- Carries a robot's pedestal and deck on its lift: 7 kN.
- Datum: the robot's middle; x rearward, y sideways (mm).
- Lift lugs below: x -273 and 202, y ±180; each has two M8 threads 30 apart along x and a dowel of 8 between them.
- Guide sleeves below: (160, ±256), four M6 on a 49 circle. Stop discs of 36 drop in from above.
- Pedestal feet above: M10 screws from above at x ±240, y ±190 and ±250; flat seats.
- Junction box: two M5 at (300, 123) and (300, 277).
- Units lift out from below: x -195 to 254, 328 wide, 296 behind x 168. Cables rise at (318, 0).
- Lid screws to reach: (-118, ±278), (-318, ±95), (203, ±278), (360, ±250).
- Pedestal skin, inside: 881 x 623, corners 168.5.
- 300 a year.

The feet stand only 33 to 38 mm along x from the lugs, so the load crosses the plate by a short path and a flat plate will do. I take 10 mm mild steel, laser cut. Ten millimetres also give the feet's M10 screws a full diameter of thread, so no nuts are needed below.

The outline keeps 2 mm from the skin. A stepped opening in the middle passes the units with 6 mm to spare all round. One window lets the cables up, and three more reach the front lid screws. The rear lid screws get 14 mm key holes. All openings together save 18 kg of 41.

The lugs' screws are countersunk, which leaves the top flat for the feet. An 8.2 mm hole over each dowel finds the lug. The sleeves' holes have clearance, so the posts can centre them before they are tightened. Holes of 37 mm pass the stop discs.

The model, in CadQuery:

```python
"""Lift plate."""

import math
import cadquery as cq

SIDES = (-1, 1)  # left, right
CLEAR = {3: 3.4, 4: 4.5, 5: 5.5, 6: 6.6, 8: 9, 10: 11}  # ISO 273 clearance holes
SERVICE_X, SERVICE_Y, SERVICE_STEP, SERVICE_LAP = (-195, 254), (164, 148), 168, 4  # opening in the lid, which passes tray and battery
STROKE = 60
LIFT_PLATE_T = 10
SHAFT_X = (-210, 265)
LEVER = 70
ARM_Y = 180
LUG_HOLES = 30
LUG_PILOT = 8.2
GUIDE_X = 160
GUIDE_Y = 256
GUIDE_CIRCLE = 49
STOP_D = 36
KEY_HOLE, LIFT_WINDOWS = 14, [(-355, 0, 100, 330), (335, 0, 80, 70), (-45, -250, 260, 68), (-45, 250, 260, 68)]
SWING = math.degrees(math.asin(STROKE / 2 / LEVER))  # of a lever, each way from level
LEVER_TURN = 180 + SWING  # lowered
REAR_PILLARS = [(x, s * y) for x, y in ((203, 278), (360, 250)) for s in SIDES]
JUNCTION_AT = (300, 200)
JUNCTION_HOLES = [(0, s * 77) for s in SIDES]
PEDESTAL_L = 442
PEDESTAL_W = 313
PEDESTAL_R = 170
SKIN_T = 1.5
POST_X = 240
FOOT_HOLES = (190, 250)


def polar(r, degrees, about=(0, 0)):
    return about[0] + r * math.cos(math.radians(degrees)), about[1] + r * math.sin(math.radians(degrees))


def circle_of(diameter, count, start=0):
    return [polar(diameter / 2, start + 360 * k / count) for k in range(count)]


def shifted(at, points):
    return [(at[0] + x, at[1] + y) for x, y in points]


def both_sides(x, y):
    return [(x, s * y) for s in SIDES]


def rounded_plate(length, width, radius, at=(0, 0)):
    return cq.Workplane("XY").center(*at).rect(length, width).extrude(LIFT_PLATE_T).edges("|Z").fillet(radius)


def plan(half_length, half_width, radius, inset=0):
    return rounded_plate(2 * (half_length - inset), 2 * (half_width - inset), radius - inset)


LUG_X = [polar(LEVER, LEVER_TURN)[0] + x for x in SHAFT_X]


def service_opening(grow=0):
    """Wide over the boards and the battery's flanges, narrow between the rear lugs."""
    front, rear, step = SERVICE_X[0] - grow, SERVICE_X[1] + grow, SERVICE_STEP + grow
    wide, narrow = (y + grow for y in SERVICE_Y)
    return (
        cq.Workplane("XY")
        .polyline([
            (front, -wide), (step, -wide), (step, -narrow), (rear, -narrow),
            (rear, narrow), (step, narrow), (step, wide), (front, wide),
        ])
        .close()
        .extrude(LIFT_PLATE_T)
        .edges("|Z")
        .fillet(6)
    )


GUIDES = both_sides(GUIDE_X, GUIDE_Y)
GUIDE_THREADS = circle_of(GUIDE_CIRCLE, 4, 45)
LUG_PINS = [p for x in LUG_X for p in both_sides(x, ARM_Y)]
LUG_SCREWS = [(x + s * LUG_HOLES / 2, y) for x, y in LUG_PINS for s in SIDES]
GUIDE_SCREWS = [p for at in GUIDES for p in shifted(at, GUIDE_THREADS)]
FOOT_SCREWS = [(a * POST_X, b * y) for a in SIDES for b in SIDES for y in FOOT_HOLES]
JUNCTION_SCREWS = shifted(JUNCTION_AT, JUNCTION_HOLES)

plate = plan(PEDESTAL_L, PEDESTAL_W, PEDESTAL_R, SKIN_T + 2)
for x, y, length, width in LIFT_WINDOWS:
    plate = plate.cut(rounded_plate(length, width, 30, (x, y)))
plate = plate.cut(service_opening(SERVICE_LAP + 2))

plate = (
    plate.faces(">Z").workplane(origin=(0, 0, LIFT_PLATE_T))
    .pushPoints(GUIDES).hole(STOP_D + 1)  # the stop discs go in through these
    .pushPoints(REAR_PILLARS).hole(KEY_HOLE)  # over the rear lid screws; the front ones lie under the windows
    .pushPoints(LUG_SCREWS).cskHole(CLEAR[8], 2 * 1.12 * 8, 90)  # for ISO 10642 heads
    .pushPoints(LUG_PINS).hole(LUG_PILOT)
    .pushPoints(GUIDE_SCREWS).hole(CLEAR[6])  # the sleeves hang under the plate and lead it down their posts; then they are tightened
    .pushPoints(FOOT_SCREWS).hole(10)
    .pushPoints(JUNCTION_SCREWS).hole(5)
)

result = plate
```
